Closing a tracked carrier's centre frame from below, this plate must space six crosswise webs, 6.35 mm thick and 390 mm long, at x = -334.5, -296.2, -257.8, 103.5, 141.8 and 180.2 mm (x rearward, y from mid-width); they can carry tabs. Two lengthwise webs stand on it at y = ±150 from x = -255 to 100 and are welded from outside, 25 mm cylinder pins at (-52, -103) and (-109, 103) each load it with 12.7 kN, and two M8 screws at (62, ±21) hold a manifold. Grease nipples reach 9.5 mm down from its top face at x = -315.4, -277, 122.7 and 161 on y = 0, hoses rest on it from (-115, 140) to (30, 128), from (-105, 55) to (6, 92) and along x = -22 from y = 5 to -58, and mud must fall out; we build 300 a year.

Spacing the webs is the exacting job, so the plate does it itself: laser-cut slots of 6.65 x 50.3 mm at y = ±140 take two tabs from each web with 0.3 mm of play. The material is S355, 6.35 mm thick. At a cylinder pin that gives 12.7 kN / (25 × 6.35) = 80 MPa.

Each long edge is cut back 35 mm over a length of 335 mm. The plate then ends at y = ±160, just beyond the lengthwise webs, so a torch reaches their seams and mud drops past them. Two more openings, 72 x 190 and 100 x 90 mm, drain the inside and stay clear of the hoses. All these cuts have 20 mm corners.

The nipples sit in 16 mm holes. Their tips still stand 3 mm below the plate, which I accept in exchange for the thinner sheet.

The part in build123d (millimetres):

```python
"""Belly plate."""

from build123d import *

T6 = 6.35
M8_CLEAR = 9
SOCKET_PLAY = 0.3  # in a laser-cut slot that locates a piece for welding
LEFT, RIGHT = -1, 1
SIDES = (LEFT, RIGHT)
DECK_FRONT = -350
DECK_REAR = 193
DECK_HALF = 195
NIPPLE_POCKET = 16
BEAM_W = 30
BEAM_SIDE_PLAY = 1
BEAM_STEP = BEAM_W + 2 * BEAM_SIDE_PLAY + T6
BEAM_XS = {RIGHT: (-277, 161), LEFT: (-277 - BEAM_STEP, 161 - BEAM_STEP)}
TAB_L = 50
TAB_Y = 140
STRIP_XS = [x for side in SIDES for x in BEAM_XS[side]]
WEB_XS = [x + k * BEAM_STEP for x in BEAM_XS[LEFT] for k in (-0.5, 0.5, 1.5)]
BAY_X, BAY_L = (WEB_XS[2] + WEB_XS[3]) / 2, WEB_XS[3] - WEB_XS[2] - T6  # the cylinders' room between the third and fourth crosswise webs
SIDE_WEB_Y, SIDE_WEB_LAND = 150, 10  # the middle of each lengthwise web; the belly plate ends this far beyond
RAM_X, ANCHOR_Y, ANCHOR_D = {RIGHT: -52, LEFT: -109}, 103, 25
PIN_PLAY = 0.3
MANIFOLD_X = 54
MANIFOLD_SCREW_X = 8
MANIFOLD_SCREW_Y = 21


def anchor(side):
    return RAM_X[side], -side * ANCHOR_Y


BELLY_NIPPLES = [(x, 0) for x in STRIP_XS]
MANIFOLD_SCREWS = [(MANIFOLD_SCREW_X, s * MANIFOLD_SCREW_Y) for s in SIDES]
DRAINS = [(-209, 0, 72, 190), (-85, -20, 100, 90)]  # clear of where the hoses lie
WAISTS = [(BAY_X, s * DECK_HALF, BAY_L - 2 * SIDE_WEB_LAND, 2 * (DECK_HALF - SIDE_WEB_Y - SIDE_WEB_LAND)) for s in SIDES]  # let the torch reach the side webs, and mud fall past them

with BuildPart() as plate:
    with BuildSketch():
        with Locations(((DECK_FRONT + DECK_REAR) / 2, 0)):
            RectangleRounded(DECK_REAR - DECK_FRONT, 2 * DECK_HALF, 5)
        for x, y, length, width in DRAINS + WAISTS:
            with Locations((x, y)):
                RectangleRounded(length, width, 20, mode=Mode.SUBTRACT)
        with Locations(*[(x, s * TAB_Y) for x in WEB_XS for s in SIDES]):
            Rectangle(T6 + SOCKET_PLAY, TAB_L + SOCKET_PLAY, mode=Mode.SUBTRACT)
        with Locations(*BELLY_NIPPLES):
            Circle(NIPPLE_POCKET / 2, mode=Mode.SUBTRACT)
        with Locations(*[anchor(s) for s in SIDES]):
            Circle((ANCHOR_D + PIN_PLAY) / 2, mode=Mode.SUBTRACT)
        with Locations(*[(MANIFOLD_X + x, y) for x, y in MANIFOLD_SCREWS]):
            Circle(M8_CLEAR / 2, mode=Mode.SUBTRACT)
    extrude(amount=T6)

result = plate.part
```
